This is the outer shell of a heated acid tank that hangs by a ring at its top; it carries about 300 N of contents from the base closure up to that ring. Heights are from the tank's underside: the ring's lower face is at 312 mm, and its screw holes, 6.35 mm on a 352.5 mm circle, must stay clear. The base closure has a skirt 336.2 mm across and 20 mm high, held by eight 3.2 mm rivets at 12 mm, spaced at 45° with the first 22.5° from the cable outlet. The outlet, at 75 mm, takes an M16 gland with flats 14 mm apart that must not turn; the flats lean 35° clockwise from the axis, seen from outside. An insulating tube 334 mm across slides in from below. It meets acid fumes and about 100 °C, and 100 are needed a year.

The load is no problem: 300 N over a 1.5 mm wall is 0.2 MPa, and each rivet hole sees about 8 MPa. What decides is the fit between the insulating tube and the ring's screws. A bore of 337 mm leaves 1.5 mm round the tube and 0.4 mm round the skirt. The outside is 340 mm.

I use 304 stainless for the fumes, cut flat by laser with all its holes, then rolled and welded. The seam is a lap about 11 mm wide, which forgives small errors in the blank's length. The outer end steps up over the inner one, to 171.5 mm radius, and still clears the screw holes by 1.5 mm. It lies almost opposite the outlet, and the rivets miss both the lap and its ramp.

The outlet is a 16.3 mm hole with flats 14.2 mm apart, which keys the gland. The rivet holes are 3.3 mm. The lower edge stops 3 mm above the underside.

The model, in OpenSCAD:

```openscad
// Can wall.

$fn = 96;

CAN_R = 170;
SHEET = 1.5;
CAN_IN = CAN_R - SHEET;
HEIGHT = 320;
WALL_Z = 3;
// degrees
SEAM_AT = 192;
LAP = 4;
LAP_RAMP = 18;
// a short flat and a tighter arc lay the outer end on the inner
LAP_FLAT = 8.6;
LAP_R = 145;
// double-D hole that keys the M16 cord grip
OUTLET_AT = 28;
OUTLET_Z = 75;
OUTLET_D = 16.3;
OUTLET_AF = 14.2;
RIVETS = 8;
RIVET_Z = 12;
RIVET_HOLE = 3.3;
RIVET_ANGLES = [for (i = [0 : RIVETS - 1]) OUTLET_AT + (i + 0.5) * 360 / RIVETS];
FLANGE_R = 184;
FLANGE_T = 8;
FLANGE_Z = HEIGHT - FLANGE_T;
ELBOW_SWING = 35;
eps = 0.1;

// The shell ends where the flat begins, and the lap's arc follows the flat
FLAT_AT = SEAM_AT + LAP + LAP_RAMP - 360;
LAP_CENTRE = (CAN_IN - LAP_R) * [cos(FLAT_AT), sin(FLAT_AT)]
           + LAP_FLAT * [sin(FLAT_AT), -cos(FLAT_AT)];

function arc(centre, r, start, size, steps) =
    [for (i = [0 : steps])
        let (a = start + size * i / steps)
        centre + r * [cos(a), sin(a)]];

// Fine steps keep the two layers of the lap apart
function path(out) = concat(
    arc([0, 0], CAN_IN + out, SEAM_AT + LAP, LAP_RAMP - 360, 342),
    arc(LAP_CENTRE, LAP_R + out, FLAT_AT, -LAP_RAMP - LAP, 44)
);

function reverse(points) = [for (i = [len(points) - 1 : -1 : 0]) points[i]];

module outlet_hole() {
    intersection() {
        circle(d = OUTLET_D);
        rotate(-ELBOW_SWING)
            square([OUTLET_AF, OUTLET_D + 2], center = true);
    }
}

module wall() {
    difference() {
        translate([0, 0, WALL_Z])
            linear_extrude(FLANGE_Z - WALL_Z)
                polygon(concat(path(0), reverse(path(SHEET))));

        rotate(OUTLET_AT)
            translate([0, 0, OUTLET_Z])
                rotate([90, 0, 90])
                    linear_extrude(FLANGE_R)
                        outlet_hole();

        for (angle = RIVET_ANGLES)
            rotate(angle)
                translate([CAN_R - 2 * SHEET, 0, RIVET_Z])
                    rotate([0, 90, 0])
                        cylinder(d = RIVET_HOLE, h = 2 * SHEET + eps);
    }
}

wall();
```
